- Supports the side skin of an airship gondola behind its last rib, at mid height. The aft end is free.
- Datum: aft face of the last rib, a 40 mm square steel tube. The stub's centreline runs straight aft from it.
- The side it supports is flat there and leans inward by 9°.
- A sloping stern plate closes the gondola. Its inner face passes 959 mm aft of the datum at a level 23 mm below the centreline, and further aft above that.
- A 4 mm cap closes the free end.
- Load: air pressure of 383 Pa on about 1.25 m² of skin, so 500 N spread along the length.
- Four a year, one for each side of two ships.

This is a short cantilever that must offer the skin a flat face. I saw it from 40 x 40 x 2 mm S355 box tube, which matches the rib's width and welds to it all round.

With 500 N spread over 950 mm, the moment at the rib is 238 N m and the stress 68 MPa. The free end moves about 4 mm, before the skin's own stiffness is counted.

The length is 950 mm. With its cap the stub ends at 954 mm, 5 mm short of the stern plate at the lowest edge, so the plate can lie flat without touching it. Both ends are square cuts: following the stern's slope would need a compound cut and gain nothing.

The model, in build123d:

```python
"""Waist stub. The origin is on its centreline at the rib's aft face, and z runs aft. In the gondola's sizes, which only set the length, y is aft and z is up."""

import math
from build123d import *

KEEL_Z, SKIN, LAP = 1030, 0.8, 20
BOTTOM_W = 500
BILGE_R = 480
FLARE = 7
FLANK = 560
TUMBLE = 9
TUBE = {"type": "box", "w": 40, "h": 40, "wall": 2, "r": 4}
BOW_Y, BAY = 19450, 1150  # the bow is round about this station
FRAME_YS = (BOW_Y + 20, *(20850 + BAY * k for k in range(5)))
STERN_RAKE = 41
CUT = Mode.SUBTRACT


def sin(degrees):
    return math.sin(math.radians(degrees))


def cos(degrees):
    return math.cos(math.radians(degrees))


def tan(degrees):
    return math.tan(math.radians(degrees))


def arc(radius, turn):
    """A step of a run: an arc that turns left (+) or right (-)."""
    return radius * math.radians(abs(turn)), turn


def ahead(spot, length, turn=0, left=0):
    """A spot is (u, v, heading). This is the spot one step further on, and so far to its left."""
    u, v, heading = spot
    chord = 2 * length / math.radians(turn) * sin(turn / 2) if turn else length
    end = heading + turn
    return u + chord * cos(heading + turn / 2) - left * sin(end), v + chord * sin(heading + turn / 2) + left * cos(end), end


def spots(start, steps):
    """A run is a first spot and steps of (length, turn): straights and arcs, each tangent to the last."""
    found = [start]
    for step in steps:
        found.append(ahead(found[-1], *step))
    return found


def frame_at(origin, z, x=None):
    """The place whose z axis (and x axis) point these ways."""
    return Location(Plane(origin, x_dir=x, z_dir=z))


def outline_of(section):
    """A stock section as a sketch."""
    with BuildSketch() as sketch:
        if section.get("r"):
            RectangleRounded(section["w"], section["h"], section["r"])
            RectangleRounded(section["w"] - 2 * section["wall"], section["h"] - 2 * section["wall"], section["r"] - section["wall"], mode=CUT)
        elif section["type"] == "box":
            Rectangle(section["w"], section["h"])
            Rectangle(section["w"] - 2 * section["wall"], section["h"] - 2 * section["wall"], mode=CUT)
        else:
            Circle(section["d"] / 2)
            if "wall" in section:
                Circle(section["d"] / 2 - section["wall"], mode=CUT)
    return sketch.sketch


class Member:
    """A length of stock from a to b, its width along across. Its ends lie square to the two normals, or to itself."""

    def __init__(self, section, a, b, across, start=None, end=None):
        along = (Vector(b) - Vector(a)).normalized()
        wide = (Vector(across) - along * along.dot(Vector(across))).normalized()
        self.section, self.length, self.place = section, (Vector(b) - Vector(a)).length, frame_at(a, along, wide)
        self.cuts = [[-math.degrees(math.atan(side.dot(Vector(n)) / along.dot(Vector(n)))) if n else 0 for side in (wide, along.cross(wide))] for n in (start, end)]  # mitre, bevel


def length_of(section, length):
    return Member(section, (0, 0, 0), (0, 0, length), (1, 0, 0))


SECTION = ((0, KEEL_Z, 0), [(BOTTOM_W, 0), arc(BILGE_R, 90 - FLARE), (FLANK, 0), arc(BILGE_R, FLARE + TUMBLE), (LAP, 0)])
BILGE_TOP, FLANK_TOP, KNUCKLE, WAIST = spots(*SECTION)[2:]
TUBE_W = TUBE["w"]
BILGE_Z, STERN_Y = KEEL_Z + SKIN, FRAME_YS[-1] + TUBE_W / 2


def stern_y(z):
    return STERN_Y + (z - BILGE_Z) * tan(STERN_RAKE)


WAIST_STUB = length_of(TUBE, round(stern_y(WAIST[1] - TUBE_W) - STERN_Y, -1))


def across(corners, wide, corner=0):
    """A side view, drawn in XZ and extruded to both sides of it. The stub does not use it."""
    with BuildPart() as body:
        with BuildSketch(Plane.XZ):
            Polygon(*corners, align=None)
            if corner:
                fillet(vertices(), corner)
        extrude(amount=wide / 2, both=True)
    return body.part


member = WAIST_STUB

with BuildPart() as bar:
    extrude(Pos(0, 0, -200) * outline_of(member.section), amount=member.length + 400)
    for z, (mitre, bevel), keep in zip((0, member.length), member.cuts, (Keep.TOP, Keep.BOTTOM)):
        split(bisect_by=Plane((0, 0, z), z_dir=(-tan(mitre), -tan(bevel), 1)), keep=keep)

result = bar.part
```
